We need a shaft that carries a butterfly valve's disc and turns it through 90°. Heights are in mm from the pipe's axis.

Bushes: 14 bore from -72.5 to -57.5, 18 bore from 60 to 80, and 18 bore from 145.3 to 157.3. The lowest stands in a blind 16 hole, whose 118° drill point starts at -72.5. The disc's hub runs from -49.2 to 49.2, with a 14.05 square socket from 24.2 to 45.2, an 18 bore above it, a 20.5 bore below it from 18.2 to 24.2, and a 14 bore below that. The gearbox has a 14.05 square socket from 169 to 198.

The disc puts 13 kN across the shaft at 16 bar. Torque is 40 N m, or 225 N m with the disc jammed, and nothing may yield. Water pushes the shaft upward; a fixed washer, 20 bore, with its underside at 158.7, is there to hold it. The shaft goes in from above through tight rubber, and an O-ring is then slid down over it. A fitter must be able to see which way the disc lies with the gearbox off. 3,000 a year, wet service.

Torque decides the steel. In a 14 mm square, 225 N m gives 225,000 / (0.208 × 14³) = 394 MPa of shear, so the stem is 420 stainless hardened to 32 HRC, which yields in shear at about 460. The foot bush takes about 6.7 kN at 15.8 mm from the hub, which bends the 14 mm tail to about 400 MPa, half its yield.

It is turned from bar, milled, hardened and then ground to 17.96 and 13.96 mm for 0.04 mm of play in the bushes. The tail is the smaller end, so everything passes down from above. A 4 mm long cone between the two diameters and a chamfered tip lead it through the rubber.

A groove 17 mm in diameter and 1.3 wide, at 158.1, takes a circlip that bears on the washer. It lies above all the bushes, so it never runs in one. A slot 2 mm wide across the top end lies along the disc.

The part in CadQuery (millimetres):

```python
"""Stem."""

import cadquery as cq

PAD_TOP = 167
DISC_HUB_L = 98.4
RUN_PLAY = 0.04
STEM_ENDS = (-73.5, 197)
TAIL_D, STEM_D = 14, 18
STEM_GROOVE, STEM_CLIP_Z = (17, 1.3), 158.1  # DIN 471; its circlip bears on the washer, which keeps the stem in
DRIVE_SQUARE = 14
DRIVE_L = 21
DRIVE_LEAD = 4
TOP_SQUARE, TOP_TIP, FLAT_RUNOUT = 14, 13, 4  # ISO 5211 square drive
MARK_W, MARK_DEPTH = 2, 1.5  # the slot in the stem's end lies along the disc
DRIVE_Z = DISC_HUB_L / 2 - DRIVE_LEAD - DRIVE_L
STEM_FLATS = ((DRIVE_SQUARE, DRIVE_Z - 4, DRIVE_Z + DRIVE_L + 0.3), (TOP_SQUARE, PAD_TOP + 2, STEM_ENDS[1]))  # across, from, to


def stem_profile():
    """The stem's outline from its lower end; its slopes lead it through the rubber and the O-ring, and into the gearbox's socket."""
    (z0, z1), tail, main = STEM_ENDS, (TAIL_D - RUN_PLAY) / 2, (STEM_D - RUN_PLAY) / 2
    return [(tail - 1, z0), (tail, z0 + 2), (tail, DRIVE_Z - 4), (main, DRIVE_Z), (main, z1 - 3), (TOP_TIP / 2, z1)]


stem = (
    cq.Workplane("XZ")
    .polyline([(0, STEM_ENDS[0]), *stem_profile(), (0, STEM_ENDS[1])])
    .close()
    .revolve(360, (0, 0, 0), (0, 1, 0))
)
groove = (
    cq.Workplane("XY", origin=(0, 0, STEM_CLIP_Z - STEM_GROOVE[1] / 2))
    .circle(STEM_D / 2)
    .circle(STEM_GROOVE[0] / 2)
    .extrude(STEM_GROOVE[1])
)
mark = cq.Workplane("XY", origin=(0, 0, STEM_ENDS[1] - MARK_DEPTH)).box(
    STEM_D, MARK_W, MARK_DEPTH, centered=(True, True, False)
)
stem = stem.cut(groove).cut(mark)

for plane in ("XZ", "YZ"):
    for across, z0, z1 in STEM_FLATS:
        flats = (
            cq.Sketch()
            .push([(side * (across / 2 + FLAT_RUNOUT), (z0 + z1) / 2) for side in (1, -1)])
            .rect(2 * FLAT_RUNOUT, z1 - z0 + 2 * FLAT_RUNOUT)
            .reset()
            .vertices()
            .fillet(FLAT_RUNOUT - 0.01)
        )
        stem = stem.cut(cq.Workplane(plane).placeSketch(flats).extrude(STEM_D, both=True))

result = stem
```
